On a torch holder, an upright bar slides through a guide at the end of a level arm and is locked by hand at any height. Design the guide. The bar is 30 mm square steel tube with 6 mm corner radii and 3 mm walls. The arm is also 30 mm square steel tube, and ends against the guide's back; its centre line must lie 17 mm above the guide's lower end. The bar has a stop above and one below the guide, 213 mm apart, and must travel 122 mm between them. Bar, slide, torch and what hangs on it weigh 90 N together. The torch must not rattle once locked, and no tools are allowed. Hot surroundings, gloves, scale; 200 a year.

Length follows from the stops: 213 - 122 = 91 mm. The guide is a sawn piece of 35 x 35 x 2 mm square tube in S235, which welds readily to the arm. Its inside is 31 mm, so the bar slides with 1 mm of play even when scale gets in. Welded tube has a bead along its inner seam that can use up this play, so order it with the bead removed, or file the bead flush. The model shows a clean bore, and a note at the tube calls for this.

That play must vanish when it is locked. So there are two wing screws at right angles, which push the bar into one corner: an M10 through a 12.6 mm hole in the front, 37 mm up, and an M8 through a 10.6 mm hole in one side, 67 mm up. A 2 mm wall holds no useful thread, so weld nuts sit over both holes. Holes of 11 and 9 mm would clear the screws but not the centring collars of DIN 929 weld nuts, which are 12.5 mm on the M10 and 10.5 mm on the M8, so the nuts couldn't sit flat. Each hole is therefore 0.1 mm wider than its nut's collar, which centres the nut for welding.

At 3 N m by hand the M10 alone presses with 1.5 kN. With 0.15 friction on two faces it holds 450 N against 90 N.

CAD program (FreeCAD, mm):

```python
"""Bar sleeve."""

import FreeCAD as App
import Part
from FreeCAD import Vector

SLEEVE = 35
SLEEVE_WALL = 2
BAR_SLEEVE_Z = 445
BAR_SLEEVE_L = 91
BAR_SCREW_Z = 482
BACK_SCREW_Z = 512
COLLAR_HOLE = {8: 10.6, 10: 12.6}  # takes the centring collar of a DIN 929 weld nut
PX = Vector(1, 0, 0)
NY = Vector(0, -1, 0)


def drill(shape, d, depth, along, point):
    return shape.cut(Part.makeCylinder(d / 2, depth, point, along))


def rounded_bar(size, radius, length):
    bar = Part.makeBox(size, size, length, Vector(-size / 2, -size / 2, 0))
    return bar.makeFillet(radius, [e for e in bar.Edges if e.BoundBox.ZLength > length / 2])


def square_tube(size, wall, length):
    outer = rounded_bar(size, 2 * wall, length)
    inner = rounded_bar(size - 2 * wall, wall, length)
    return outer.cut(inner)


sleeve = square_tube(SLEEVE, SLEEVE_WALL, BAR_SLEEVE_L)  # order the tube with its inner seam bead removed, or file the bead flush
sleeve = drill(sleeve, COLLAR_HOLE[10], 4, PX, Vector(-SLEEVE / 2, 0, BAR_SCREW_Z - BAR_SLEEVE_Z))
sleeve = drill(sleeve, COLLAR_HOLE[8], 4, NY, Vector(0, SLEEVE / 2, BACK_SCREW_Z - BAR_SLEEVE_Z))

result = sleeve
Part.show(result)
```
